The fork passes impulses from a watch's escape wheel to its balance, rocking five times a second. Origin: its arbor's axis; x points to the balance.

Neighbours:
- Arbor: 0.51 mm seat, pressed in.
- Two ruby stones, 0.35 x 0.8 x 0.3 mm, set in shellac. Their locking corners are at (−1.19, 1.47) and (−1.05, −1.22). From there the stones run back at 24° and −50°, each with its width to the right of that line. At least 0.2 mm must stand free.
- Impulse pin: 0.38 mm thick, on a 0.75 mm radius about the balance axis at x = 4.05.
- Banking: cheeks 1.3 mm apart, from x = 2.4 to 2.8, must stop the fork at 7° each way.
- Guard pin: 0.25 mm brass wire, pressed in at x = 2.6.
- Recess wall: radius 2.5 mm about the arbor.

Keep inertia low. 6,000 a year.

The fork's seats, slot and horns all lie in one plane, so it is a flat blank of C45 steel, 0.2 mm thick to keep it light. The arbor hole is drilled and the fork is hardened and polished. The arbor's 0.01 mm of interference in a 0.5 mm hole is 2% strain, beyond what steel takes elastically. So the fork is tempered to 38 HRC, and its 1.2 mm boss yields instead of cracking.

The lever is 0.6 mm wide. At x = 2.8 its edge meets the cheeks at 7°: 2.8 × tan 7° + 0.3 ÷ cos 7° = 0.65 mm, half their gap. The slot is 0.42 mm wide, 0.04 mm more than the impulse pin, with a horn on each side.

Each stone lies 0.55 mm deep in a jaw and stands 0.25 mm free. The jaw has 0.22 mm of steel on each side and 0.2 mm behind. Its corners are rounded to 0.3 mm, which keeps the exit jaw 0.1 mm from the recess wall.

The part in OpenSCAD (millimetres):

```openscad
// Pallet fork.

$fn = 96;

FINE = 0.01;  // pressed under 0.6: the holes scatter by more, so these pairs are sorted by gauge first
CENTRE = [0, 0];
ESCAPE_SPAN = 3.45;
FORK_BORE = 0.5;
FORK_T = 0.2;
STONE_W = 0.35;
STONE_L = 0.8;
STONE_R = 2.69;
// the fork's jaws clear the teeth in front and the plate behind
STONE_JAW_L = 0.75;
STONE_JAW_R = 0.3;
STONE_JAW_BACK = 0.2;
// place on the wheel, direction, slant of the impulse face
ENTRY = [33, 24, 0.14];
EXIT = [-27, -50, 0.08];
GUARD_AT = 2.6;
GUARD_D = 0.25;

jaw_at = [STONE_L + STONE_JAW_BACK - STONE_JAW_L / 2, -STONE_W / 2];

function polar(radius, angle, about = [0, 0]) =
    about + radius * [cos(angle), sin(angle)];

module stone_place(stone) {
    translate(polar(STONE_R, stone[0], [-ESCAPE_SPAN, 0]))
        rotate(stone[1])
            children();
}

// An arm from the fork's centre to the stone's jaw.
module arm(stone, width) {
    hull() {
        circle(d = width);
        stone_place(stone) translate(jaw_at) circle(d = width);
    }
}

module jaw() {
    translate(jaw_at)
        offset(r = STONE_JAW_R) offset(delta = -STONE_JAW_R)
            square([STONE_JAW_L, STONE_W + 0.46], center = true);
}

module seat() {
    translate([STONE_L / 2, -STONE_W / 2])
        square([STONE_L, STONE_W + 0.02], center = true);
}

module half_lever() {
    polygon([
        [0, 0], [3.05, 0], [3.05, 0.21], [3.34, 0.21], [3.56, 0.48],
        [3.5, 0.55], [3.25, 0.55], [3, 0.3], [0, 0.3]
    ]);
}

module fork() {
    difference() {
        union() {
            half_lever();
            mirror([0, 1]) half_lever();
            circle(r = 0.6);

            for (stone = [ENTRY, EXIT]) {
                arm(stone, 0.45);
                stone_place(stone) jaw();
            }
        }
        for (stone = [ENTRY, EXIT])
            stone_place(stone) seat();
    }
}

linear_extrude(height = FORK_T)
    difference() {
        fork();
        translate(CENTRE) circle(d = FORK_BORE);
        translate([GUARD_AT, 0]) circle(d = GUARD_D - FINE);
    }
```
